The small rollers that carry the upper run of a crawler's track run on ball bearings in oil. Their outer end needs a closure, 400 a year.

Measured outward from the roller's middle, the shell's bore is 51.99 mm wide and lies free from 42 mm to the shell's end at 64 mm. The outer ring of the bearing, 52 mm across, ends at 42 mm. The fixed shaft ends at 47 mm, and a circlip on it, up to 33 mm across, sits just behind the bearing. The closure turns with the shell and must touch neither.

No bearing load passes through it. It keeps oil in and muddy water out, and the roller is filled through it, since the other end faces the frame. A mechanic must be able to take it off to change the bearings.

With no load to carry, plain S235 will do, turned from bar. At 400 a year a pressed cap would not pay for its tool.

The cap is a cup, 22 mm long and 52.07 mm across, so it is pressed into the bore with 0.08 mm of interference and needs no screws or separate seal. A small taper at its inner end starts it straight. Its rim, 3 mm thick, ends at the bearing's outer ring. The hollow is 46 mm wide and 9 mm deep, which leaves 4 mm before the shaft's end and ample room round the circlip.

The floor is 13 mm thick for one reason: it holds the M10 × 1 thread of the taper oil plug in its middle. The same thread takes the cap off. The fit holds with about 20 kN (86 MPa round the floor and 30 MPa round the rim, at a friction of 0.1), so the screw must not push on the end of the shaft: the shell would then pull with all of that on the outer bearing, whose static rating is 7.8 kN, and on its circlip. Instead a tube, 56 mm wide inside, 70 mm outside and 30 mm long, is stood on the shell's end with a plate across it. An M10 × 1 screw of class 8.8 goes through the plate and 13 mm into the cap, short of the shaft, and a nut on it draws the cap out.

The part in CadQuery (millimetres):

```python
"""Carrier cap."""

import cadquery as cq

BUSH_PRESS = 0.07
LEAD_IN = 1
TAPER_PLUG_D = 10
CARRIER_END = 64
BEARING_D = 52
BEARING_W = 15
CARRIER_BEARINGS = (-37, 27)
CARRIER_BORE = 46
CARRIER_CAP_T = 13

CARRIER_RING_U = CARRIER_BEARINGS[1] + BEARING_W
CAP_OUTSIDE = [(BEARING_D / 2 - 0.5, CARRIER_RING_U), ((BEARING_D + BUSH_PRESS) / 2, CARRIER_RING_U + LEAD_IN), ((BEARING_D + BUSH_PRESS) / 2, CARRIER_END)]
CAP_INSIDE = [(CARRIER_BORE / 2, CARRIER_RING_U), (CARRIER_BORE / 2, CARRIER_END - CARRIER_CAP_T)]

result = (
    cq.Workplane("XZ")
    .polyline([*CAP_OUTSIDE, (0, CARRIER_END), (0, CARRIER_END - CARRIER_CAP_T), *CAP_INSIDE[::-1]])
    .close()
    .revolve(360, (0, 0), (0, 1))
    .faces(">Z")
    .workplane(origin=(0, 0, CARRIER_END))
    .hole(TAPER_PLUG_D)  # M10 x 1, for the oil plug; a screw in it draws the cap out
)
```
